This shaft hangs one end of a swinging wheel arm on a toy boat's hull and turns the arm with up to 1 N m; 100,000 are needed a year. From the arm's middle outward, its neighbours are a tapering hexagon socket, 6 mm across flats at 27.8 mm; a hull bearing of 7.26 mm bore from 28.5 to 31 mm, with a 7 × 1.5 mm O-ring in a 9.5 mm gland that is open at 32.8 mm; a loose gear of 6.6 mm bore from 34.4 to 41.6 mm; and a sliding clutch ring and its 98 N spring, up to 56.1 mm. A 3.2 mm thick cap with a 5.1 mm hexagon, held by a 2.6 mm thread-forming screw, brings the torque. The shaft goes in from the dry inside of the hull, and the arm is wet.

Torque comes in through one hexagon and leaves through another, with a seal and two running fits between. Moulding makes all of this in one piece, and nylon with 30% glass carries the load. The 5.1 mm hexagon is the weakest place: 1 N m gives about 1,000 / 24 = 42 MPa of shear.

Every step grows from the arm toward the flange, so the shaft can be pushed through the bearing from inside. The 6 mm hexagon is 6.9 mm over its corners and passes the 7.26 mm bore. Its 0.6° taper eases it into the socket.

The journal is about 7.1 mm. A 10 mm flange at 33 mm closes the O-ring's gland and gives the gear a face to run against. Beyond it a 6.4 mm seat carries gear and clutch.

Both ends are cored, which keeps the walls even and gives the screw its pilot. A web of 1.5 mm between the two holes stops water from running through the shaft into the hull.

The part in build123d (millimetres):

```python
"""Pivot shaft."""

from functools import cache
from math import radians, tan
from build123d import *

DRAFT, RIB_DRAFT = 1.0, 0.6
BIG_PILOT = 2.1
PANEL_HALF = 27.8
PIVOT_HEX = 6
SPIGOT_END = 19
JOURNAL_D = 7.1
FLANGE_D, FLANGE_Y = 10, (33, 34.4)  # it closes the gland of a pivot's O-ring
GEAR_END = 41.6
CLUTCH_SEAT = 6.4
CLUTCH_HEX = 5.1
CLUTCH_L = 12.6
RING_FLOOR = 43.5
CAP_T = 3.2
CAP_Y = RING_FLOOR + CLUTCH_L
CLUTCH_END = CAP_Y + CAP_T
CUT = Mode.SUBTRACT


def slope(height, draft=DRAFT):
    return abs(height) * tan(radians(draft))


def pad(sketch, z0, z1, draft=DRAFT):
    """The sketch at z0, narrowing toward z1."""
    face = sketch.face()
    face = face if face.normal_at().Z > 0 else -face
    solid = Solid.extrude_taper(face, (0, 0, abs(z1 - z0)), draft) if draft else Solid.extrude(face, (0, 0, abs(z1 - z0)))
    return Pos(0, 0, z0) * (solid if (solid.center().Z > 0) == (z1 > z0) else solid.mirror(Plane.XY))


def peg(x, y, d, z0, z1, draft=DRAFT):
    """A round of diameter d at z0, narrowing toward z1."""
    plane, high = Plane((x, y, z0), x_dir=(1, 0, 0), z_dir=(0, 0, z1 - z0)), abs(z1 - z0)
    return Solid.make_cone(d / 2, d / 2 - slope(high, draft), high, plane) if draft else Solid.make_cylinder(d / 2, high, plane)


def pin(x, y, d, z0, z1):
    return peg(x, y, d, z0, z1, 0)


def pilot(x, y, d, mouth, end):
    """A cored hole that has the diameter d a little way in."""
    return peg(x, y, d + 0.06, mouth, end, RIB_DRAFT)


def polygon(points, r=0):
    with BuildSketch() as sketch:
        Polygon(*points, align=None)
        if r:
            fillet(sketch.vertices(), r)
    return sketch.sketch


def hexagon(flats):
    with BuildSketch() as sketch:
        RegularPolygon(flats / 2, 6, major_radius=False)
    return sketch.sketch


def turned(points, r=0, arc=360):
    """(radius, z) points revolved about z."""
    return Solid.revolve(Plane.XZ * polygon(points, r).face(), arc, Axis.Z)


def pivot_shank():
    """Hexagon spigot, journal and flange; z is the distance from the middle of the arm."""
    point = turned([(0, SPIGOT_END), (PIVOT_HEX / 2 - 0.5, SPIGOT_END), (PIVOT_HEX, SPIGOT_END + PIVOT_HEX), (PIVOT_HEX, 30), (0, 30)])
    return [pad(hexagon(PIVOT_HEX), PANEL_HALF + 0.1, SPIGOT_END, RIB_DRAFT) & point, peg(0, 0, JOURNAL_D + 0.05, FLANGE_Y[0], PANEL_HALF + 0.1, RIB_DRAFT), pin(0, 0, FLANGE_D, *FLANGE_Y)]


@cache
def make_pivot_shaft():
    with BuildPart() as pivot:
        add(pivot_shank())
        add([peg(0, 0, CLUTCH_SEAT, FLANGE_Y[1], CAP_Y, RIB_DRAFT), pad(hexagon(CLUTCH_HEX), CAP_Y, CLUTCH_END, RIB_DRAFT)])
        add([pilot(0, 0, BIG_PILOT, CLUTCH_END + 0.1, GEAR_END - 1), peg(0, 0, 2.6, SPIGOT_END - 0.1, GEAR_END - 2.5, RIB_DRAFT)], mode=CUT)  # a web between them keeps water out
    return pivot.part


result = make_pivot_shaft()
```
